Four of these cranks turn a horizontal push into a 60 mm lift for a 600 kg rack. Datum: the shaft's axis, and the shaft's middle for widths.

- It is welded to a 36 mm tube, with its inner face against a shoulder at 56 mm.
- Each of two shafts has two cranks. Drive arms welded to the front shaft's tube turn it, and the tie links pass the push on to the rear shaft's cranks.
- A lift link works on a 20 mm pin 75 mm from the axis, outside the crank, with the link's middle at 91 mm.
- A tie link works on a 20 mm pin 70 mm from the axis, 80 degrees further round, inside the crank.
- Both pins are pressed in. The tie link runs against a face at 57.5 mm; the lift pin's collar seats on one at 74.5 mm.
- The crank swings 53 degrees; the lift arm starts level.
- Lift pin: 3.3 kN at the bottom, 6.0 kN when the robot brakes with the rack raised and the link leans 11 degrees away from the shaft. Tie pin: up to 3.9 kN.
- 6,000 a year.

The tie link and the lift pin's collar bear on the crank's cheeks, so those must be true after welding. I start from 20 mm S355 plate, laser cut, weld it to the tube, then mill 1.5 mm off each cheek beyond a line 29 mm from the shaft's axis. That leaves 17 mm at the eyes and the full 20 mm at the weld. The pin holes are reamed last, in line with the other crank on the shaft.

The outline is a belt round three circles: 27 mm radius at the shaft and 18 at each pin. On the rear shaft the web between the arms carries the turning moment from pin to pin, so that it needn't pass through the tube. On the front shaft the moment comes in through the tube, and each crank's weld must carry its own lift arm's share and that of the crank behind it: up to 2 × 3.3 kN × 75 mm = 495 N m. Where the milled part begins, each arm is at least 45 mm wide. With the rack raised, 2.6 kN acts across the lift arm and 5.4 kN along it, 25 mm outside the crank's middle. Bending both ways and the push add up to about 87 MPa. The lift eye's net section sees 6,000 / (16 × 17) = 22 MPa.

The model, in FreeCAD:

```python
"""Bell crank, lying flat. The shaft's axis is z; z = 0 is a raw face of the plate, not the shaft's middle.
The lift arm points 40 degrees below +x and the tie arm 40 degrees above it."""

import math
import FreeCAD as App
import Part
from FreeCAD import Vector

LEAD_IN = 0.5


def polar(radius, angle, centre=(0, 0)):
    return (centre[0] + radius * math.cos(math.radians(angle)), centre[1] + radius * math.sin(math.radians(angle)))


def heading(a, b):
    return math.degrees(math.atan2(b[1] - a[1], b[0] - a[0]))


HALF_L = 455
PIN_D = 20
PLATE_T = 20
HUB_D = 36
WELD_PLAY = 0.35
FACING = 1.5
BELL_STEP = 29
BELL_T = PLATE_T - 2 * FACING
LIFT_ARM = 75
TIE_ARM = 70
TIE_ANGLE = 80
EYE_R = 18
HUB_RIM = 9


def reamed_hole(x, y, top, d, depth):
    """The cutter for a reamed through hole with a lead-in at its top."""
    r = d / 2
    bore = Part.makeCylinder(r, depth + 1, Vector(x, y, top - depth - 1))
    mouth = Part.makeCone(r, r + LEAD_IN, LEAD_IN, Vector(x, y, top - LEAD_IN))
    return bore.fuse(mouth)


def block(x, y, z):
    """A box between two values on each axis."""
    return Part.makeBox(abs(x[1] - x[0]), abs(y[1] - y[0]), abs(z[1] - z[0]), Vector(min(x), min(y), min(z)))


def lever(*eyes):
    """The belt line round circles (x, y, radius), taken counter-clockwise."""
    pairs = list(zip(eyes, eyes[1:] + eyes[:1]))
    normals = [heading(a, b) - math.degrees(math.acos((a[2] - b[2]) / math.dist(a[:2], b[:2]))) for a, b in pairs]
    edges = []
    for k, (a, b) in enumerate(pairs):
        start = normals[k - 1]
        sweep = (normals[k] - start) % 360
        arc = [Vector(*polar(a[2], start + sweep * t, a), 0) for t in (0, 0.5, 1)]
        edges.append(Part.Arc(*arc).toShape())
        edges.append(Part.LineSegment(arc[2], Vector(*polar(b[2], normals[k], b), 0)).toShape())
    return Part.Face(Part.Wire(edges))


FAR = HALF_L + 30

BELL_EYES = [polar(LIFT_ARM, -TIE_ANGLE / 2), polar(TIE_ARM, TIE_ANGLE / 2)]

profile = lever((0, 0, HUB_D / 2 + HUB_RIM), *[(*eye, EYE_R) for eye in BELL_EYES])
part = profile.extrude(Vector(0, 0, PLATE_T))
part = part.cut(Part.makeCylinder((HUB_D + WELD_PLAY) / 2, PLATE_T + 2, Vector(0, 0, -1)))

for z in (0, PLATE_T - FACING):
    part = part.cut(block((BELL_STEP, FAR), (-FAR, FAR), (z, z + FACING)))

for x, y in BELL_EYES:
    part = part.cut(reamed_hole(x, y, PLATE_T - FACING, PIN_D, BELL_T))

result = part.removeSplitter()
Part.show(result)
```
